- Tail piece of a cable connector: eases the cable's bend where it leaves, and keeps dust out.
- Datum: rear face of the hard plastic nut that carries it, ⌀17.5 mm.
- Mount: a spigot on that face, ⌀13.8 mm and 3.5 mm long. A bead of ⌀14.8 mm starts 1.5 mm from the face, is 0.5 mm wide, then slopes down to ⌀12.8 mm at the end.
- Cable: 4 to 7 mm thick, pushed in from the rear by hand and pulled sideways in use. Its grip is elsewhere, so the boot carries no tug.
- Length: up to 28 mm behind the face.
- It goes on and off without tools or glue.
- Floors, dust, -20 to +60 °C.
- 200,000 wanted each year.

Bending and snapping on both ask for a soft, tough material, so the boot is injection moulded in TPU. Its inner groove copies the spigot's bead and is soft enough to strip off the core pin.

It is 21.3 mm long and tapers from ⌀17.2 to ⌀10.4 mm. Six grooves, 1 mm deep, make it bend easily. The wall under them falls from about 1.4 to 0.9 mm toward the tail, so the tail gives first and the bend is spread.

One fixed hole can't fit cables from 4 to 7 mm. The rear therefore ends in a funnel of six petals, 0.5 mm thick at the tip and 1 mm at the root, round a 3.2 mm hole. They fold inward as the cable enters and lie against it. The bore is 9.2 mm at its narrow end, which leaves room for a 7 mm cable with petals on both sides.

A shallow panel is sunk into the front band.

CAD program (FreeCAD, mm):

```python
"""Boot."""

from math import radians, sin, tan
import FreeCAD as App
import Part
from FreeCAD import Vector

SPIGOT_R, SPIGOT_L, BEAD_Y, BEAD_H = 6.9, 3.5, 1.5, 0.5  # the boot snaps over it
BOOT_R, BAND_L, BOOT_ANGLE = 8.6, 4, 6.5
PANEL_W, PANEL_L, PANEL_DEPTH = 8.5, 1.8, 0.2
FOLDS, FOLD_PITCH, FOLD_GAP, FOLD_DEPTH = 6, 2.05, 0.8, 1
BOOT_L, TAIL_R, TIP_R = 21.3, 5.8, 5.2
BOOT_BORE_R, TIP_BORE_R = 5.8, 4.6  # room for the petals beside a cable of 7
SEAL_D, SEAL_T, SEAL_DEPTH, PETALS, SLIT_W = 3.2, 0.6, 2, 6, 0.4  # a funnel of petals that fold back on the cable

ORIGIN, AXIS = Vector(0, 0, 0), Vector(0, 1, 0)


def spigot_line(y):
    """The outside of the nut's beaded spigot, (r, y) from its root at y."""
    return [(SPIGOT_R, y), (SPIGOT_R, y + BEAD_Y), (SPIGOT_R + BEAD_H, y + BEAD_Y), (SPIGOT_R + BEAD_H, y + BEAD_Y + 0.5), (SPIGOT_R - BEAD_H, y + SPIGOT_L)]


def turned(points):
    """The solid of an (r, y) outline turned about the Y axis."""
    wire = Part.makePolygon([Vector(r, y, 0) for r, y in [*points, points[0]]])
    return Part.Face(wire).revolve(ORIGIN, AXIS, 360)


def boot_bore():
    """The inside of the boot, up to the funnel of petals."""
    return turned([(0, 0), *spigot_line(0), (BOOT_BORE_R, SPIGOT_L), (TIP_BORE_R, BOOT_L - SEAL_T - 0.5), (TIP_BORE_R - 0.4, BOOT_L - SEAL_T - 0.5),
                   (SEAL_D / 2, BOOT_L - SEAL_DEPTH - SEAL_T), (0, BOOT_L - SEAL_DEPTH - SEAL_T)])


def boot_mouth():
    """The funnel that the cable enters, and the slits between its petals."""
    mouth_r = TIP_BORE_R - 0.5
    mouth = turned([(0, BOOT_L - SEAL_DEPTH - SEAL_T), (SEAL_D / 2, BOOT_L - SEAL_DEPTH - SEAL_T), (SEAL_D / 2, BOOT_L - SEAL_DEPTH), (mouth_r, BOOT_L), (0, BOOT_L)])
    slit = Part.makeBox(mouth_r - 0.1, SEAL_DEPTH + SEAL_T, SLIT_W, Vector(0, BOOT_L - SEAL_DEPTH - SEAL_T, -SLIT_W / 2))
    slits = [slit.rotated(ORIGIN, AXIS, i * 360 / PETALS) for i in range(PETALS)]
    return mouth.multiFuse(slits).removeSplitter()


def crest(y, depth=0):
    return BOOT_R - y * tan(radians(BOOT_ANGLE)) - depth, y


folds = []
for y in (BAND_L + i * FOLD_PITCH for i in range(FOLDS)):
    folds += [crest(y), crest(y + 0.1, FOLD_DEPTH), crest(y + FOLD_GAP - 0.1, FOLD_DEPTH), crest(y + FOLD_GAP)]
last_y = BAND_L + FOLDS * FOLD_PITCH

outline = [crest(0), *folds, crest(last_y), (TAIL_R, last_y + 0.1), (TIP_R, BOOT_L)]
start = Vector(*outline[0], 0)
section = [Part.LineSegment(ORIGIN, start).toShape()]
for before, (r, y), after in zip(outline, outline[1:], [*outline[2:], (0, BOOT_L)]):
    on_crest = abs(r - crest(y)[0]) < 0.01 or y == BOOT_L
    radius = 0.5 if on_crest else 0.25
    corner = Vector(r, y, 0)
    back = (Vector(*before, 0) - corner).normalize()
    ahead = (Vector(*after, 0) - corner).normalize()
    half_angle = back.getAngle(ahead) / 2
    reach = radius / tan(half_angle)
    arc_start, arc_end = corner + back * reach, corner + ahead * reach
    arc_middle = corner + (back + ahead).normalize() * (radius / sin(half_angle) - radius)
    section += [Part.LineSegment(start, arc_start).toShape(), Part.Arc(arc_start, arc_middle, arc_end).toShape()]
    start = arc_end
tip = Vector(0, BOOT_L, 0)
section += [Part.LineSegment(start, tip).toShape(), Part.LineSegment(tip, ORIGIN).toShape()]
boot = Part.Face(Part.Wire(section)).revolve(ORIGIN, AXIS, 360)

# sunk panel on the band
panel = Part.makeBox(PANEL_W, PANEL_L, BOOT_R, Vector(-PANEL_W / 2, (BAND_L - PANEL_L) / 2, 0))
panel = panel.makeFillet(0.5, [e for e in panel.Edges if abs(e.tangentAt(e.FirstParameter).z) > 0.99])
panel = panel.cut(turned([(0, 0), crest(0, PANEL_DEPTH), crest(BAND_L, PANEL_DEPTH), (0, BAND_L)]))

result = boot.cut(panel).cut(boot_bore()).cut(boot_mouth()).removeSplitter()
Part.show(result)
```
